- Front third of a small six-wheeled rover's chassis. It carries two wheel motors, a camera and 0.5 kg of instruments.
- Datum: ground under the axle's middle; x rearward, y right, z up. Deck top at z 89.
- Two 6.35 mm round rails run along x at y ±79.5, z 79. An M4 thumb screw clamps each from below at x -28.
- Gear motors: mounting faces at y ±87.5, shafts at z 44, cases 24.3 mm wide over their straps, standing upright past the deck. Each has two 3 mm through-holes at x ±8.75, z 64.5, and a 4 mm peg, 2 mm long, at z 55.
- Camera foot on the deck, with M3 threads at x ±19, y -50.5.
- Each wheel pushes up with 5 N at y ±126.
- The next section's centre is 100 mm behind; leave 20 mm between them for wires.
- Sun and damp grass. Largest piece the workshop can make: 220 x 220 mm.
- 40 a year.

Forty a year doesn't repay a mould, so this is a PETG print, 73 x 196 mm, made deck down so that everything else grows upward without support.

The wheels bend the deck with 5 x 126 = 630 N·mm. The 4 mm deck alone would carry that but sag. A 6 mm arched rib, 14 mm deep in the middle, makes it about 18 times stiffer and brings the stress to about 1.3 MPa.

Each rail runs in a 16 mm boss with a 6.7 mm bore. Between its mouths the bore has a gabled roof, which prints without support. A smaller boss below takes a threaded insert for the thumb screw.

The motor holders reach down to z 50 and have 25 mm pockets for the cases. Nut pockets on the inboard side hold the motor nuts, so one screwdriver is enough. The camera's screws are countersunk from below. The 73 mm length leaves a 27 mm gap for wires.

CAD program (build123d, mm):

```python
"""Front section."""

import functools
import math
from build123d import *

SIDES = (-1, 1)  # left, right
TYRE_D = 88
AXLE_Z = TYRE_D / 2
LEAD_IN = 0.5
BED_EDGE = 0.4  # chamfer on the edges that lie on the printer's bed
DOWEL_BORE = 6.7
M3_CLEAR = 3.4
M4_CLEAR = 4.5
M3_SINK = 6.72  # head of an ISO 10642 M3
INSERT_M4, INSERT_M4_L, RAIL_INSERT_L = 5, 4, 8  # slim heat-set inserts, for a hole of d + 1
DECK_L, DECK_W, DECK_T, DECK_Z = 73, 175, 4, 89
UNDER_Z = DECK_Z - DECK_T
RAIL_Y = 79.5
RAIL_Z = 79
RAIL_BOSS = 16
PINCH_X, PINCH_Z, PINCH_D = -28, 66, 9  # boss of each rail's thumb screw
HOLDER_L, HOLDER_Y, HOLDER_Z, POCKET_L = 31, 98, 50, 25
RIB_T, RIB_CROWN, RIB_FOOT = 6, 71, 58
NUT_FLOOR, NUT_POCKET = 2, 5.7  # captive M3 lock nuts
MOUTH, BORE_ROOF = 2, 3.6  # between their mouths the rails' bores have a gabled roof that prints without support
TT_HOLE_X = 20.5
TT_HOLE_Y = 8.75
TT_PEG = 11
MOTOR_Y = DECK_W / 2
CAMERA_Y = -50.5
MOUNT_SCREW_X = 19
UP = (Align.CENTER, Align.CENTER, Align.MIN)
DOWN = (Align.CENTER, Align.CENTER, Align.MAX)
CUT = Mode.SUBTRACT
X, Y, Z = Vector(1, 0, 0), Vector(0, 1, 0), Vector(0, 0, 1)


def facing(origin, z, x=None):
    """The place at origin whose z points along z."""
    return Plane(origin, x_dir=x or (Y if abs(z.X) > 0.9 else X), z_dir=z).location


def bore(origin, out, d, depth, lead=LEAD_IN):
    """A hole with a lead-in, into the face at origin that looks along out."""
    with Locations(facing(origin, out)):
        Cylinder(d / 2, depth, align=DOWN, mode=CUT)
        if lead:
            Cone(d / 2, d / 2 + lead, lead, align=DOWN, mode=CUT)


def pinch(origin, out, depth, insert_l=INSERT_M4_L):
    """Seat of a thumb screw's insert, and the way on to the dowel."""
    bore(origin, out, INSERT_M4, insert_l + 0.4, 0.3)
    bore(origin, out, M4_CLEAR, depth, 0)


def sunk(x, y):
    """Hole for a countersunk M3 from under the deck."""
    bore((x, y, UNDER_Z), -Z, M3_CLEAR, DECK_T, (M3_SINK - M3_CLEAR) / 2)


@functools.cache
def section():
    """Deck, arch, rail bosses and motor holders: what the three sections share."""
    with BuildPart() as part:
        with Locations((0, 0, DECK_Z)):
            Box(DECK_L, DECK_W, DECK_T, align=DOWN)
        chamfer(part.edges().group_by(Axis.Z)[-1].filter_by(Axis.Y), BED_EDGE)
        with BuildSketch(Plane.YZ):
            with Locations(*[(s * RAIL_Y, RAIL_Z) for s in SIDES]):
                Circle(RAIL_BOSS / 2)
        extrude(amount=DECK_L / 2, both=True)
        with BuildSketch(Plane.YZ):
            with BuildLine():
                ThreePointArc((-RAIL_Y, RIB_FOOT), (0, RIB_CROWN), (RAIL_Y, RIB_FOOT))
                Polyline((RAIL_Y, RIB_FOOT), (RAIL_Y, UNDER_Z), (-RAIL_Y, UNDER_Z), (-RAIL_Y, RIB_FOOT))
            make_face()
        extrude(amount=RIB_T / 2, both=True)
        for s in SIDES:
            with Locations((0, s * (RAIL_Y + HOLDER_Y) / 2, HOLDER_Z)):
                Box(HOLDER_L, HOLDER_Y - RAIL_Y, DECK_Z - HOLDER_Z, align=UP)
            with BuildSketch(Plane.XY.offset(HOLDER_Z)):  # pocket for the TT motor, flared at its mouth
                half = [(POCKET_L / 2, MOTOR_Y), (POCKET_L / 2, HOLDER_Y - LEAD_IN), (POCKET_L / 2 + LEAD_IN, HOLDER_Y)]
                Polygon(*[(s * x, s * y) for x, y in half + [(-x, y) for x, y in half[::-1]]], align=None)
            extrude(amount=DECK_Z - HOLDER_Z, mode=CUT)
            bore((0, s * MOTOR_Y, AXLE_Z + TT_PEG), Y * s, 4.5, 3)  # the gearbox's peg
            for x in (-TT_HOLE_Y, TT_HOLE_Y):
                bore((x, s * MOTOR_Y, AXLE_Z + TT_HOLE_X), Y * s, M3_CLEAR, NUT_FLOOR, 0.3)
                with BuildSketch(Plane(facing((x, s * (MOTOR_Y - NUT_FLOOR), AXLE_Z + TT_HOLE_X), Y * -s))):
                    RegularPolygon(NUT_POCKET / 2, 6, major_radius=False)
                extrude(amount=MOTOR_Y - NUT_FLOOR - RAIL_Y, mode=CUT)
            with Locations((PINCH_X, s * RAIL_Y, PINCH_Z)):
                Cylinder(PINCH_D / 2, RAIL_Z - PINCH_Z, align=UP)
            pinch((PINCH_X, s * RAIL_Y, PINCH_Z), -Z, RAIL_Z - PINCH_Z, RAIL_INSERT_L)
            for end in (-1, 1):
                bore((end * DECK_L / 2, s * RAIL_Y, RAIL_Z), X * end, DOWEL_BORE, DECK_L / 2)
        with BuildSketch(Plane.YZ):
            flank = DOWEL_BORE / 2 / math.sqrt(2)
            with Locations(*[(s * RAIL_Y, RAIL_Z) for s in SIDES]):
                Polygon((flank, -flank), (-flank, -flank), (BORE_ROOF - 2 * flank, -BORE_ROOF), (2 * flank - BORE_ROOF, -BORE_ROOF), align=None)
        extrude(amount=DECK_L / 2 - MOUTH, both=True, mode=CUT)
    return part.part


with BuildPart() as part:
    add(section())
    for x in (-MOUNT_SCREW_X, MOUNT_SCREW_X):
        sunk(x, CAMERA_Y)

result = part.part
```
